A motor shaft drives an encoder through two slotted steel hubs. The piece between them must pass on rotation exactly while the shafts run slightly out of line.

- The hubs' faces are 2.5 mm apart. Both shaft ends are 8 mm in diameter and flush with these faces.
- Each hub is 40 mm across and 4 mm thick, with two opposite radial slots right through. They are 3.6 mm wide, open at the rim, with a round inner end starting 8 mm from the axis.
- The two hubs' slots stand at right angles.
- Shaft offset: up to 0.3 mm.
- Torque: 0.08 N m at the fastest start, with no backlash in either direction.
- Up to 3000 rpm, about 105 °C, greased slots.
- The encoder is pushed on axially, without a view of the joint.

This is the middle of an Oldham coupling: a ring 1.6 mm thick with two tongues on each face, the pairs crossed. It leaves 0.45 mm to each hub.

Plain tongues would need play to slide, and play is backlash. So each tongue is split. A solid post lies on one flank of the slot, and a leaf 0.9 mm thick presses a bead against the other. Tongue and bead are 3.8 mm wide in a 3.6 mm slot. I estimate 3.7 N a leaf; two leaves at 19.2 mm radius carry 2 × 3.7 × 19.2 = 142 N mm, above the 80 needed. The slits run through the ring too, which frees the leaves over their full depth.

The tongues start 10.2 mm from the axis, so the slider moves 0.4 mm each way before it meets a slot's round end. Their tips are chamfered to find the slots.

PPS with 40% glass keeps most of its stiffness at 105 °C, and moulding forms the leaves in one shot.

The part in CadQuery (millimetres):

```python
"""Coupling slider. Each tongue is a post that lies on one flank of a hub's slot, and a leaf whose bead springs against the other."""

import cadquery as cq

FORK_L = 40
FORK_SLOT_W = 3.6
SLIDER_BORE = 14
SLIDER_T = 1.6
TONGUE_H = 3
TONGUE_SPAN = (10.2, 19.8)  # the slider travels 0.4 each way before a tongue meets the round end of its slot
LEAF_ROOT, LEAF_T, LEAF_SLIT, LEAF_PRELOAD = 11.3, 0.9, 0.8, 0.2  # a leaf presses with 3.7 N: 0.14 N m without backlash, and the encoder asks 0.08 at the motor's fastest start


(start, end), flank, rim = TONGUE_SPAN, FORK_SLOT_W / 2, FORK_L / 2
leaf, bead, top = flank - 0.3, flank + LEAF_PRELOAD, SLIDER_T / 2 + TONGUE_H
post = leaf - LEAF_T - LEAF_SLIT


def cutter(points):
    """A cutter through the full height, with its two inner corners rounded."""
    body = cq.Workplane("XY", origin=(0, 0, -top)).polyline(points).close().extrude(2 * top)
    return body.edges("|Z").edges("<X").fillet(0.3)


tongue = (
    cq.Workplane("XY")
    .polyline([(start, -flank), (end, -flank), (end, bead), (end - 1.2, bead), (end - 2, leaf), (start, leaf)])
    .close()
    .extrude(top)
)
slit = cutter([(LEAF_ROOT, post), (rim + 1, post), (rim + 1, leaf - LEAF_T), (LEAF_ROOT, leaf - LEAF_T)])
relief = cutter([(LEAF_ROOT, leaf), (end - 2, leaf), (end - 1.2, bead), (end, bead), (end, post), (rim + 1, post), (rim + 1, bead + LEAF_SLIT), (LEAF_ROOT, bead + LEAF_SLIT)])
lead_in = (
    cq.Workplane("YZ")
    .polyline([(-flank, 0), (bead, 0), (bead, top - 1), (leaf - 0.1, top), (0.4 - flank, top), (-flank, top - 0.8)])
    .close()
    .extrude(rim)
)
one = tongue.intersect(lead_in)


def place(body, flip, angle):
    """The body turned over about X by flip, then about Z by angle."""
    return body.rotate((0, 0, 0), (1, 0, 0), flip).rotate((0, 0, 0), (0, 0, 1), angle)


slider = cq.Workplane("XY", origin=(0, 0, -SLIDER_T / 2)).circle(rim).circle(SLIDER_BORE / 2).extrude(SLIDER_T)
for flip, angle in ((0, 0), (0, 180), (180, 90), (180, 270)):
    slider = slider.union(place(one, flip, angle))
    for cut in (slit, relief):
        slider = slider.cut(place(cut, flip, angle))

result = slider
```
